A folding drone arm must click into its open and folded places. This is the spring catch, 400,000 a year. Datum: the arm's hinge axis, x along the open arm, angles counted in the folding direction, mm.

- The arm's eye has a rim of radius 7. With the arm open, a notch 0.95 deep lies at 231.5°; after 130° of folding, one 0.8 deep arrives at 232.5°.
- The open notch has a 60° slope, which should press the arm against its stop.
- Fixed supports: a post 5.5 across at (−18.5, 0) and a peg 3 across at (−13.5, −5.3), both slightly tapered. The room along them is 7.7 high.
- The folded arm, 14 wide, can swing to 135° and must not touch the catch's body.
- The rotor's torque, up to 13 mN·m, pushes the arm open; bumps can push it toward folding.
- It works for the toy's life without adjustment.

Acetal springs back well and slides on plastic without wearing it much, so spring and nose can be one moulding.

Two eyes fit over the post and the peg, so the catch can't turn. From them a finger about 13 mm long runs to the rim. It lies parallel to the arm at 135°, with its face 7.3 mm from the hinge axis, 0.3 mm clear of the arm's side.

The finger tapers from 3.1 to 1.4 mm, which spreads the bending. The rim lifts its round nose by 1.2 mm; with this taper the strain is about 1.8 %. The open notch gives back at most 0.95 mm, so at least 0.25 mm of bend remains and keeps the arm on its stop.

It is 7.6 mm high and parted at mid-height. Both halves have the same draft, so the piece works either way up and serves left and right hinges.

The part in CadQuery (millimetres):

```python
"""Detent."""

import math
import cadquery as cq

FINE_DRAFT = 0.8  # ribs, bosses and bores
DETENT_PINS = [((-18.5, 0), 5.5), ((-13.5, -5.3), 3)]
DETENT_H = 7.6
DETENT_DRAFT = 0.5
FINGER_ANGLE, FINGER_FACE, FINGER_L, FINGER_ROOT, FINGER_TIP = 225, 7.3, 12.5, 3.1, 1.4  # it lies along the folded arm, just clear of it
DETENT_ANGLE, DETENT_NOSE, DETENT_LIFT = 232.5, 0.6, 1.2
ARM_R = 7


def rise(angle):
    return math.tan(math.radians(angle))


def polar(radius, angle):
    return radius * math.cos(math.radians(angle)), radius * math.sin(math.radians(angle))


def bar(sketch, start, end, width):
    """A straight bar between two points of the sketch."""
    dx, dy = end[0] - start[0], end[1] - start[1]
    middle = ((start[0] + end[0]) / 2, (start[1] + end[1]) / 2)
    return sketch.push([middle]).rect(math.hypot(dx, dy), width, angle=math.degrees(math.atan2(dy, dx))).reset()


def make_detent():
    """Two eyes and a tapered finger. Its nose rests on the steep slope of the open notch, and presses the arm against its stop."""
    nose = polar(ARM_R + DETENT_NOSE - DETENT_LIFT, DETENT_ANGLE - FINGER_ANGLE)
    near, far = nose[1] - DETENT_NOSE, nose[1] + DETENT_NOSE
    finger = (
        cq.Workplane("XY")
        .polyline([
            (FINGER_FACE, -FINGER_L),
            (FINGER_FACE + FINGER_ROOT, -FINGER_L - FINGER_ROOT),
            (FINGER_FACE + FINGER_ROOT, -FINGER_L),
            (FINGER_FACE + FINGER_TIP, near),
            (FINGER_FACE + FINGER_TIP / 2, far),
            (nose[0], far),
        ])
        .threePointArc((nose[0] - DETENT_NOSE, nose[1]), (nose[0], near))
        .lineTo(FINGER_FACE, near)
        .close()
        .rotate((0, 0, 0), (0, 0, 1), FINGER_ANGLE)
    )

    outline = cq.Sketch().face(finger.val())
    outline = bar(outline, *[at for at, _ in DETENT_PINS], 2.4)
    for at, d in DETENT_PINS:
        outline = outline.push([at]).circle(d / 2 + 1.15).reset()
    corner = (*polar(FINGER_L + 1.5, FINGER_ANGLE - 45), 0)
    outline = outline.clean().reset().vertices(cq.selectors.NearestToPointSelector(corner)).fillet(0.6).reset()

    detent = cq.Workplane("XY").placeSketch(outline).extrude(DETENT_H / 2, both=True, taper=DETENT_DRAFT)
    for at, d in DETENT_PINS:
        bore = (
            cq.Workplane("XY")
            .pushPoints([at])
            .circle((d + DETENT_H * rise(FINE_DRAFT) + 0.03) / 2)
            .extrude(DETENT_H / 2, both=True, taper=-FINE_DRAFT)
        )
        detent = detent.cut(bore)
    return detent


result = make_detent()
```
